Two push buttons, 28 mm wide and 27 mm high, sit side by side at ±26 mm between steel plates whose inner faces are 84 mm apart. Each plate has a slot 14.2 mm deep and 20.2 mm high; the point midway between the slots' centres is the datum. Design the part that guides both buttons, carries their return springs (7.5 mm outside) and stops the left one after 4 mm and the right one after 10.5 mm. At rest the buttons' backs are 10 mm ahead of the datum. Their 5 mm rods run 3.5 mm above it, with retaining clips 13 mm behind. A latch spring also hooks on at the centre, 3.5 mm ahead and 4.5 mm below, and pulls down with 26 N. Yearly volume: 2000.

Guides, stops, spring seats and a hook in one piece mean a moulding. Glass-filled nylon takes the knocks of the buttons and is stiff enough for the hook.

Two open boxes are joined by a narrow web. Each pocket is 0.7 mm larger than its button. Further in it narrows to about 26.3 × 25.3 mm, and the button's rim lands on this ledge. The ledge lies 4 mm behind the left button and 10.5 mm behind the right one, so each gets its own travel. The 3 mm floor guides the rod in a 5.25 mm hole, seats the spring in front and stops the clip behind.

A 4 mm peg on the web takes the latch spring. With the hook 3.5 mm from its root, 26 N bend it with about 15 MPa.

Tenons at both sides enter the plates' slots by 2.2 mm, so the plates trap the guide without screws. The boxes are 83.6 mm wide over their outer sides, which leaves 0.2 mm to each plate. At 84 mm, just like the gap between the plates, a moulding slightly over size, or nylon swollen by damp, would press on them. The pockets' outer walls are still about 1.4 mm thick at the mouth.

The part in CadQuery (millimetres):

```python
"""Button guide. x runs right, y back and z up; the datum midway between the slots' centres lies at (0, 24, 240.5)."""

import cadquery as cq

DRAFT = 0.5
SIDES = (-1, 1)
FRAME_IN = 42
BOX_OUT = FRAME_IN - 0.2  # play, so that a swollen moulding doesn't press on the plates
LATCH_PEG = (20.5, 236)
BUTTON_X, BUTTON_Z, BUTTON_W, BUTTON_H = 26, 240.5, 28, 27
PUSH_Z, OPEN_TRAVEL, CLOSE_TRAVEL = 244, 4, 10.5
BUTTON_BACK = 14
GUIDE_MOUTH = 9
GUIDE_TENON = 17
GUIDE_FLOOR = 34
BUTTON_CLIP = GUIDE_FLOOR + 3


def rounded(u, v, radius):
    """A centred rectangle with rounded corners."""
    return cq.Sketch().rect(u, v).vertices().fillet(radius)


# "XZ" faces the mouth and is drawn in (x, z); "ZX" faces the clips and is drawn in (z, x)
guide = (
    cq.Workplane("XZ", origin=(0, GUIDE_TENON, LATCH_PEG[1] - 1))
    .rect(21, 14)
    .extrude(3, taper=DRAFT)
)

for s in SIDES:
    middle = (s * (9.8 + BOX_OUT) / 2, GUIDE_TENON, BUTTON_Z)
    front = (
        cq.Workplane("XZ", origin=middle)
        .placeSketch(rounded(BOX_OUT - 9.8, 32, 3))
        .extrude(GUIDE_TENON - GUIDE_MOUTH, taper=DRAFT)
    )
    back = (
        cq.Workplane("ZX", origin=middle)
        .placeSketch(rounded(32, BOX_OUT - 9.8, 3))
        .extrude(BUTTON_CLIP - GUIDE_TENON, taper=DRAFT)
    )
    guide = guide.union(front).union(back)

peg = (
    cq.Workplane("ZX", origin=(0, GUIDE_TENON, LATCH_PEG[1]))
    .circle(2)
    .extrude(LATCH_PEG[0] + 4 - GUIDE_TENON, taper=DRAFT)
)
guide = guide.union(peg)

for s, travel in zip(SIDES, (OPEN_TRAVEL, CLOSE_TRAVEL)):
    tenon = (
        cq.Workplane("ZX", origin=(s * FRAME_IN, GUIDE_TENON, BUTTON_Z))
        .rect(20, 4.4)
        .extrude(14, taper=DRAFT)
    )
    mouth = cq.Workplane("ZX", origin=(s * BUTTON_X, GUIDE_MOUTH, BUTTON_Z))
    depth = BUTTON_BACK + travel - GUIDE_MOUTH
    pocket = mouth.placeSketch(rounded(BUTTON_H + 0.7, BUTTON_W + 0.7, 1.5)).extrude(depth, taper=DRAFT)
    well = mouth.placeSketch(rounded(BUTTON_H - 1.5, BUTTON_W - 1.5, 1.5)).extrude(
        GUIDE_FLOOR - GUIDE_MOUTH, taper=DRAFT
    )
    # the button's gate runs in this groove
    groove = (
        cq.Workplane("ZX", origin=(s * BUTTON_X, GUIDE_MOUTH, BUTTON_Z - BUTTON_H / 2))
        .rect(2, 5)
        .extrude(depth, taper=DRAFT)
    )
    clip_hole = (
        cq.Workplane("ZX", origin=(s * BUTTON_X, GUIDE_FLOOR, PUSH_Z))
        .circle(5.25 / 2)
        .extrude(BUTTON_CLIP - GUIDE_FLOOR)
    )
    guide = guide.union(tenon).cut(pocket).cut(well).cut(groove).cut(clip_hole)

result = guide
```
